This part carries a servo motor on its machine and holds the front shaft bearing. Stations run rearward from the mounting face.

- Machine: flange 180 mm square, pilot 114.3 h7 x 3.2 high, four M12 bolts on a 200 circle.
- Motor frame: begins at 20, bore 163, with M10 threads at (-46.5, 79), seen from the rear, and its three quarter turns.
- Bearing: 100 outside, from 9 to 34, clamped from behind by a plate with four M5 screws on radius 57, on the diagonals.
- Shaft seal: 65 x 8, flush with the pilot's end. Behind it a circlip, 54 across its lugs, turns with the shaft.

The bearing brings 2.8 kN radially and 588 N axially; the frame brings 136 N m. The winding starts at 43.5. Coolant must stay out (IP67). We build 3,000 a year.

The bracket must be stiff, tight and accurate at several diameters. A gravity die casting in A356 suits 3,000 a year, with 1.5 mm of stock on the turned faces. Spigot and bearing seat are cut in one chucking, so the bearing runs true to the frame.

The spigot is 162.92 mm across and 8 long, with an O-ring groove 1.5 deep. The bearing seat is 100.02. On it 2.8 kN is only 1.1 MPa over 100 x 25. The hub ends 0.15 mm short of the bearing, so the clamp plate presses on the ring and not on the hub.

Frame bolts sit in counterbores 13 deep. A 10 mm head on a 2.5 mm spring washer then stays 0.5 below the mounting face, with 7 mm of metal under it. Behind the flange, a pocket between hub and spigot saves metal, and eight ribs tie the two together. Four lobes on the hub give the M5 threads their wall.

The part in CadQuery (millimetres):

```python
"""Front bracket."""

import math
import cadquery as cq

STOCK = 1.5  # on the machined faces of the gravity die castings
DRAFT, CAST_EDGE = 1.5, 1.5
LEAD_IN = 0.5
PLAY = 0.08  # comes off each spigot's diameter
GROOVE_W = 2.8
GROOVE_DEPTH = 1.5
GROOVE_LAND = 1.5
PITCH = {2.5: 0.45, 3: 0.5, 4: 0.7, 5: 0.8, 6: 1, 8: 1.25, 10: 1.5, 12: 1.75}
CLEAR = {2.5: 2.7, 3: 3.4, 4: 4.5, 5: 5.5, 6: 6.6, 10: 11}
FLANGE, FLANGE_T, FLANGE_ACROSS, FLANGE_BLEND = 180, 18, 230, 15
PILOT_D, PILOT_H = 114.29, 3.2  # 114.3 h7
MOUNT_PCD, MOUNT_D = 200, 13.5
RECESS_R, RECESS_DEPTH = (62, 78), 2
DISH_R, DISH_RIBS, CAST_RIB = (38, 51), 8, 5
SEAT_ACROSS = 202
FRAME_Z = 20
FRAME_HALF_W, CROSS_HALF, CORNER_R = 89, 55.5, 89
BOLT = 10
BOLT_AT = (-46.5, 79)
BOLT_SINK_D, BOLT_SINK = 17, 13
FRONT_BORE = 163
SPIGOT_L = 8
FRONT_BEARING, FRONT_BEARING_Z = (45, 100, 25), 9
OIL_SEAL = (45, 65, 8)
BEARING_FIT = 0.02
KEEPER_BORE = 88
KEEPER_R = 57
KEEPER_SCREW = 5
KEEPER_DEPTH = 14
KEEPER_Z = FRONT_BEARING_Z + FRONT_BEARING[2]
KEEPER_NIP = 0.15  # the outer ring stands proud of the hub, so the keeper clamps it
FRONT_HUB_Z = KEEPER_Z - KEEPER_NIP
OIL_SEAL_Z, SEAL_SHOULDER_D = -PILOT_H, 60  # seal and circlip are fitted from outside
HUB_R, HUB_LOBE_D, POCKET_R, POCKET_Z = 58, 16, 74, 11
BOSS_EDGE = 2


def polar(r, angle):
    return r * math.cos(math.radians(angle)), r * math.sin(math.radians(angle))


def circle_of(r, angles):
    return [polar(r, a) for a in angles]


def lean(depth, angle=DRAFT):
    return depth * math.tan(math.radians(angle))


def drilled(size, depth):
    """Depth of the tap drill under a blind thread."""
    return depth + 2 * PITCH[size]


BOLTS = [(BOLT_AT[0], BOLT_AT[1]), (-BOLT_AT[1], BOLT_AT[0]), (-BOLT_AT[0], -BOLT_AT[1]), (BOLT_AT[1], -BOLT_AT[0])]
DIAGONALS = range(45, 360, 90)
MOUNT_HOLES = circle_of(MOUNT_PCD / 2, DIAGONALS)
KEEPER_HOLES = circle_of(KEEPER_R, DIAGONALS)


def half_section(*points):
    """Half section through the axis, from (radius, z) points."""
    return cq.Workplane("XZ").polyline(points).close()


def front_plane(z):
    """A plane that looks forward, toward the machine; its x is the piece's, its y the opposite."""
    return cq.Workplane(cq.Plane(origin=(0, 0, z), xDir=(1, 0, 0), normal=(0, 0, -1)))


def mirrored(points):
    return [(x, -y) for x, y in points]


def tapped_hole(size, depth):
    """A blind thread at its major diameter, over its tap drill; the mouth is at z = 0."""
    core, floor = (size - PITCH[size]) / 2, drilled(size, depth)
    return half_section((0, 0), (size / 2, 0), (size / 2, -depth), (core, -depth), (core, -floor), (0, -floor - lean(core, 20))).revolve().val()


def o_ring_groove(d, z):
    return half_section((d / 2 - GROOVE_DEPTH, z), (d / 2 + 1, z), (d / 2 + 1, z + GROOVE_W), (d / 2 - GROOVE_DEPTH, z + GROOVE_W))


def cross_outline(across):
    """The frame's outline without its ribs and fins."""
    return (
        cq.Sketch()
        .rect(2 * CROSS_HALF, 2 * FRAME_HALF_W)
        .rect(2 * FRAME_HALF_W, 2 * CROSS_HALF)
        .circle(CORNER_R - 0.2)
        .clean()
        .vertices()
        .fillet(BOSS_EDGE)
        .reset()
        .circle(across / 2, mode="i")
    )


FRONT_SPIGOT_D = FRONT_BORE - PLAY
FRONT_GROOVE_Z = FRAME_Z + SPIGOT_L - GROOVE_LAND - 1 - GROOVE_W
FRONT_SPIGOT = [(FRONT_SPIGOT_D / 2 - LEAD_IN, FRAME_Z + SPIGOT_L), (FRONT_SPIGOT_D / 2, FRAME_Z + SPIGOT_L - 1), (FRONT_SPIGOT_D / 2, FRAME_Z)]
FRONT_SEAT_R = (FRONT_BEARING[1] + BEARING_FIT) / 2
FRONT_SEATS = [(FRONT_SEAT_R + LEAD_IN, FRONT_HUB_Z), (FRONT_SEAT_R, FRONT_HUB_Z - 1), (FRONT_SEAT_R, FRONT_BEARING_Z), (KEEPER_BORE / 2, FRONT_BEARING_Z),
               (KEEPER_BORE / 2, FRONT_BEARING_Z - 2), (SEAL_SHOULDER_D / 2, FRONT_BEARING_Z - 2), (SEAL_SHOULDER_D / 2, OIL_SEAL_Z + OIL_SEAL[2])]
SEAL_SEAT = [(OIL_SEAL[1] / 2 + LEAD_IN, OIL_SEAL_Z), (OIL_SEAL[1] / 2, OIL_SEAL_Z + 1), (OIL_SEAL[1] / 2, OIL_SEAL_Z + OIL_SEAL[2])]
PILOT = [(PILOT_D / 2 - LEAD_IN, -PILOT_H), (PILOT_D / 2, LEAD_IN - PILOT_H), (PILOT_D / 2, 0)]


def front_bracket_core():
    """The room that the die halves form in the hub; it is narrowest where they meet."""
    radii = (FRONT_SEAT_R - STOCK, KEEPER_BORE / 2 - STOCK, SEAL_SHOULDER_D / 2 - STOCK)
    steps = (FRONT_HUB_Z + STOCK, FRONT_BEARING_Z + STOCK, FRONT_BEARING_Z - 2 + STOCK, -STOCK)
    walls = [p for r, a, b in zip(radii, steps, steps[1:]) for p in ((r, a), (r - lean(a - b, 2), b))]
    return half_section((0, steps[0]), *walls, (radii[-1], -PILOT_H - STOCK), (0, -PILOT_H - STOCK))


def front_bracket_casting():
    nose, rim, hub = -PILOT_H - STOCK, FRAME_Z + SPIGOT_L + STOCK, FRONT_HUB_Z + STOCK
    spigot, pilot = FRONT_BORE / 2 + STOCK, PILOT_D / 2 + STOCK
    flange = cq.Sketch().rect(FLANGE, FLANGE).circle(FLANGE_ACROSS / 2, mode="i").vertices().fillet(FLANGE_BLEND)
    casting = (
        cq.Workplane("XY", origin=(0, 0, -STOCK))
        .placeSketch(flange)
        .extrude(FLANGE_T + STOCK, taper=1)
        .faces(">Z")
        .edges()
        .fillet(CAST_EDGE)
    )
    casting = casting.union(
        cq.Workplane("XY", origin=(0, 0, FLANGE_T - CAST_EDGE))
        .placeSketch(cross_outline(SEAT_ACROSS))
        .extrude(FRAME_Z - FLANGE_T + CAST_EDGE + STOCK, taper=2)
    )
    casting = casting.union(half_section((0, nose), (pilot - 0.2, nose), (pilot, -STOCK), (spigot + 0.3, FRAME_Z + STOCK), (spigot, rim), (0, rim)).revolve())
    # Pocket between hub and spigot, with ribs and four lobes for the keeper
    casting = casting.cut(
        half_section((HUB_R + 1, POCKET_Z + 2), (HUB_R + 3, POCKET_Z), (POCKET_R - 3, POCKET_Z), (POCKET_R - 1, POCKET_Z + 2), (POCKET_R, rim), (HUB_R + 0.2, rim)).revolve()
    )
    casting = casting.union(half_section((0, rim), (HUB_R + 0.2, rim), (HUB_R, hub), (0, hub)).revolve())
    pocket_floor = cq.Workplane("XY", origin=(0, 0, POCKET_Z - 1))
    casting = casting.union(
        pocket_floor.pushPoints(KEEPER_HOLES)
        .circle(HUB_LOBE_D / 2 + 0.5)
        .extrude(hub - POCKET_Z + 1, taper=2)
    )
    casting = casting.union(
        cq.Workplane("XY", origin=(0, 0, POCKET_Z - 1))
        .polarArray((HUB_R + POCKET_R) / 2, 0, 360, 8)
        .rect(POCKET_R - HUB_R + 6, CAST_RIB + 1)
        .extrude(FRAME_Z + 4 - POCKET_Z, taper=2)
    )
    casting = casting.cut(front_bracket_core().revolve())
    # Ring recess round the pilot, and the ribbed dish inside it
    for inner, outer, mouth in ((*RECESS_R, -STOCK), (*DISH_R, nose)):
        casting = casting.cut(half_section((inner, mouth), (inner + 1.5, RECESS_DEPTH), (outer - 1.5, RECESS_DEPTH), (outer, mouth)).revolve())
    return casting.union(
        front_plane(RECESS_DEPTH + 1)
        .polarArray(sum(DISH_R) / 2, 180 / DISH_RIBS, 360, DISH_RIBS)
        .rect(DISH_R[1] - DISH_R[0] + 3, CAST_RIB)
        .extrude(RECESS_DEPTH + 3, taper=5)
    )


far, lobes = FLANGE_ACROSS / 2 + 5, POCKET_R - 5
bracket = front_bracket_casting().cut(
    half_section((far, KEEPER_Z + 5), (far, FRAME_Z), *FRONT_SPIGOT[::-1], (lobes, FRAME_Z + SPIGOT_L), (lobes, FRONT_HUB_Z), *FRONT_SEATS, *SEAL_SEAT[::-1], *PILOT,
                 (far, 0), (far, -10), (0, -10), (0, KEEPER_Z + 5)).revolve()
)
bracket = bracket.cut(o_ring_groove(FRONT_BORE, FRONT_GROOVE_Z).revolve())
bracket = bracket.copyWorkplane(front_plane(0)).pushPoints(mirrored(MOUNT_HOLES)).hole(MOUNT_D, FRAME_Z)
bracket = bracket.copyWorkplane(front_plane(0)).pushPoints(mirrored(BOLTS)).cboreHole(CLEAR[BOLT], BOLT_SINK_D, BOLT_SINK, FRAME_Z)
keeper_thread = tapped_hole(KEEPER_SCREW, KEEPER_DEPTH)
bracket = bracket.cut(
    cq.Workplane("XY", origin=(0, 0, FRONT_HUB_Z))
    .pushPoints(KEEPER_HOLES)
    .eachpoint(lambda loc: keeper_thread.moved(loc), True)
)

result = bracket
```
